Three ball screws raise a lifting plate. Each nut sits well below the plate, and a part between them must carry the load. The datum is the upper face of the nut's flange, on the screw's axis; 0° points away from the lift's centre.

- Nut: body 36 mm in diameter, standing 41 mm up from the flange; flange 58 mm, with two flats 44 mm apart that face 90 and 270°; six M6 screws from below on a 47 mm circle at 0, 45, 135, 180, 225 and 315°, reaching 10 mm past the flange.
- Plate: underside at 48 mm, with a 32.4 mm hole on the axis and three 6.6 mm holes on a 47 mm circle at 0, 100 and 260°, for M6 screws from above that reach 12 mm in.
- The 20 mm screw passes through.
- The plate must be able to shift slightly sideways before tightening.
- Load: 5 kN down. 1,500 a year.

Everything here is round and on one axis, so I turn it from 6061-T6 bar. The load is pure compression between two flat faces 48 mm apart.

The outside matches the nut's flange at 58 mm, and overhangs its two flats by 7 mm each. A bore of 36.04 mm, 42 mm deep, swallows the nut's body and centres it. Above that the bore narrows to 24 mm, which clears the 20 mm screw by 2 mm all round. The weakest ring, between the six threads, has about 1,450 mm² left: 5,000 / 1,450 = 3.4 MPa. The flange, with its flats and screw holes, touches less of the end face, about 950 mm²: 5,000 / 950 = 5.3 MPa, far below the 240 MPa or so at which 6061-T6 yields. Steel would only add moving weight.

A low spigot, 31.8 mm across and 4 mm high, enters the plate's 32.4 mm hole with 0.3 mm to spare all round. It finds the hole at assembly but doesn't force the screw out of line.

The threads are 14 mm deep below and 16 mm above. Both patterns have a hole at 0°, and 18 mm of solid metal stays between them.

The model, in build123d:

```python
"""Nut sleeve."""

import math
from build123d import *

NUT_Z, NUT_D, NUT_L, NUT_FLANGE, NUT_PCD, NUT_ANGLES = 167, 36, 41, (58, 44, 10), 47, (0, 45, 135, 180, 225, 315)  # DIN 69051
SLEEVE_SPIGOT, SLEEVE_ANGLES, SLEEVE_THREADS = 32, (0, 100, 260), (14, 16)
PLATE_Z = 215
LOW = (Align.CENTER, Align.CENTER, Align.MIN)
HIGH = (Align.CENTER, Align.CENTER, Align.MAX)


def polar(r, angle):
    return r * math.cos(math.radians(angle)), r * math.sin(math.radians(angle))


def circle_of(d, angles):
    return [polar(d / 2, a) for a in angles]


def turned(profile):
    """A solid about Z from its half section (radius, z)."""
    with BuildPart(mode=Mode.PRIVATE) as solid:
        with BuildSketch(Plane.XZ):
            Polygon(*profile, align=None)
        revolve(axis=Axis.Z)
    return solid.part


def sleeve_profile():
    height, r, bore, spigot = PLATE_Z - NUT_Z, NUT_FLANGE[0] / 2, NUT_D / 2 + 0.02, SLEEVE_SPIGOT / 2 - 0.1
    return [(bore + 0.5, 0), (r - 0.5, 0), (r, 0.5), (r, height - 0.5), (r - 0.5, height), (spigot, height), (spigot, height + 3), (spigot - 1, height + 4), (12, height + 4),
            (12, NUT_L + 1), (bore, NUT_L + 1), (bore, 0.5)]


with BuildPart() as sleeve:
    add(turned(sleeve_profile()))
    with Locations(circle_of(NUT_PCD, NUT_ANGLES)):
        Cylinder(6 / 2, SLEEVE_THREADS[0], align=LOW, mode=Mode.SUBTRACT)
    with Locations((0, 0, PLATE_Z - NUT_Z)), Locations(circle_of(NUT_PCD, SLEEVE_ANGLES)):
        Cylinder(6 / 2, SLEEVE_THREADS[1], align=HIGH, mode=Mode.SUBTRACT)

result = sleeve.part
```
